The bow of a flooded underwater vehicle is heavy and needs lift in each cheek of its nose cap. Measure from the cap's tip and from the hull's axis.

The cap is a half ellipsoid outside, 330 long and 250 in radius, and runs on straight to its rim, 350 aft of the tip. Its wall is 4.7. It is pulled off forward for service, and what gives the lift should come off with it. A sensor that stays behind reaches 125 out from the axis, on one side. A ring that the cap slides onto begins 322 aft of the tip.

Each cheek should give at least 3 kg of lift in sea water, at depths down to 300 m, for years. Twenty pieces a year are needed, for left and right together.

Lift at 3.0 MPa calls for syntactic foam; ordinary closed-cell foam would crush. At 0.35 kg/l each litre lifts 0.675 kg, so 3 kg needs 4.5 l. This block has about 4.8 l and gives 3.3 kg.

Its outer face follows the inside of the cap with 0.1 for glue. Its inner face is flat, 130 from the axis, and so passes the sensor by 5. The aft end lies at 305, which keeps it 17 ahead of the ring. The block is symmetrical, so one mould serves both cheeks.

It is cast. The section is widest at the flat face and narrows outward, so the block draws straight out of a bowl-shaped mould. Only the aft end would stick, and it has 1.5° of draft.

The part in CadQuery (millimetres):

```python
"""Nose block. Cast foam, bonded in each cheek of the nose cap. Its origin is the tip of the nose, and z points outboard."""

import math
import cadquery as cq

HULL_R = 250
BOND = 0.1
NOSE_X, NOSE_AXIS = 350, 330  # the cap's rim, and the half axis of its ellipse
NOSE_WALL = 4.7  # leaves the formed cap 0.4 of play on its ring
NOSE_FOAM = (305, 130)  # X of the aft end, and Z of the flat side
FOAM_DRAFT = 1.5


def sin(degrees):
    return math.sin(math.radians(degrees))


def cos(degrees):
    return math.cos(math.radians(degrees))


def nose_point(t, inset=0):
    """X, radius and slope of the nose at t from 0, its tip, to 1, its widest place, inset from its outside."""
    slope = math.degrees(math.atan2(HULL_R * cos(90 * t), NOSE_AXIS * sin(90 * t)))
    return NOSE_AXIS * (1 - cos(90 * t)) + inset * sin(slope), HULL_R * sin(90 * t) - inset * cos(slope), slope


def nose_curve(profile, inset, arcs=8):
    """The ellipse as a chain of arcs."""
    for k in range(arcs):
        middle, last = [nose_point((k + part) / arcs, inset)[:2] for part in (0.5, 1)]
        profile = profile.threePointArc(middle, last)
    return profile


def nose_body(inset, end=NOSE_X):
    """The solid nose, inset from its outside."""
    return (
        nose_curve(cq.Workplane("XY").moveTo(inset, 0), inset)
        .lineTo(end, HULL_R - inset)
        .lineTo(end, 0)
        .close()
        .revolve(360, (0, 0), (1, 0))
    )


(end, foot), inside = NOSE_FOAM, nose_body(NOSE_WALL + BOND)
top_end = end - (HULL_R - foot) * math.tan(math.radians(FOAM_DRAFT))
cheek = (
    cq.Workplane("XZ")
    .polyline([(0, foot), (end, foot), (top_end, HULL_R), (0, HULL_R)])
    .close()
    .extrude(HULL_R, both=True)
)
block = inside.intersect(cheek)

result = block
```
